This is the left end wall of an open wet bench with a low deck in front and a raised pipe chase, the riser, behind. It joins the floor, deck and riser, and closes one end of the spill tray.

- Datums: the ground, and the rear face of the cabinet's front panel.
- The deck's underside is 914.3 mm up. The riser's front sheet starts at that height too, with its rear face 914 mm back.
- The riser's top sheet has its underside 1,435.3 mm up. The cabinet ends 1,422.3 mm back.
- Deck and riser sheets run 12.7 mm past the floor's end and must seat fully on this part.
- The plant's waste pipe, 42.2 mm in diameter, enters 1,275.3 mm back and 184 mm up. The installer seals round it.
- Two water pipe supports are carried on the inside, above deck height.
- Leaked liquid of density 1.2 may stand 267 mm deep at the foot.
- Alkali and dilute acid splashes, up to 50 °C.
- Quantity: 20 a year.

One L-shaped sheet does the work of a tray wall, a deck support and a riser end, with no seam between them. It is polypropylene (PP), which stands the acid and the alkali and can be welded to the rest of a PP cabinet. A CNC router cuts the outline and holes without tooling.

The step follows the neighbours: 914.3 mm high under the deck, then up to 1,435.3 mm behind the riser's front sheet. A router leaves a radius in an inside corner, which would hold the riser sheet off its seat. A 6 mm relief hole cuts about 1 mm past both edges there and clears it.

The pipe hole is 60 mm across. That leaves 8.9 mm round the plant's pipe for misalignment and sealant. Its lower edge is 154 mm above the ground, so until it is sealed the tray spills at that level.

At 12.7 mm thick, the foot sees about 1.4 MPa from a full tray (0.00315 × 267² / 6, over 12.7² / 6). I allow 3.5 MPa at PP welds.

The model, in build123d:

```python
"""Left end, lying on its outer face: y is the height above the ground, and x runs back from the front panel's front face, 12.7 mm ahead of the brief's datum."""

from build123d import *

DEPTH = 1435
HEIGHT = 1448
SHEET = 12.7
DECK_Z, RISER_X = 927, 914
UNDER_DECK = DECK_Z - SHEET
UNDER_TOP = HEIGHT - SHEET
PIPE_HOLE = 60  # bare until the plant's waste pipe is sealed into it; the tray holds 355 l below
RELIEF_D, RELIEF_AT = 6, (RISER_X + SHEET - 2, UNDER_DECK + 2)  # clears the end panel's inside corner
DRAIN_Z, HEADER_X = 184, 1288
holes = ()

step = RISER_X + SHEET
with BuildPart() as p:
    with BuildSketch():
        Polygon((SHEET, 0), (DEPTH, 0), (DEPTH, UNDER_TOP), (step, UNDER_TOP), (step, UNDER_DECK), (SHEET, UNDER_DECK), align=None)
    extrude(amount=SHEET)
    for d, places in [(PIPE_HOLE, [(HEADER_X, DRAIN_Z)]), (RELIEF_D, [RELIEF_AT]), *holes]:
        with Locations(*places):
            Hole(d / 2)

result = p.part
```
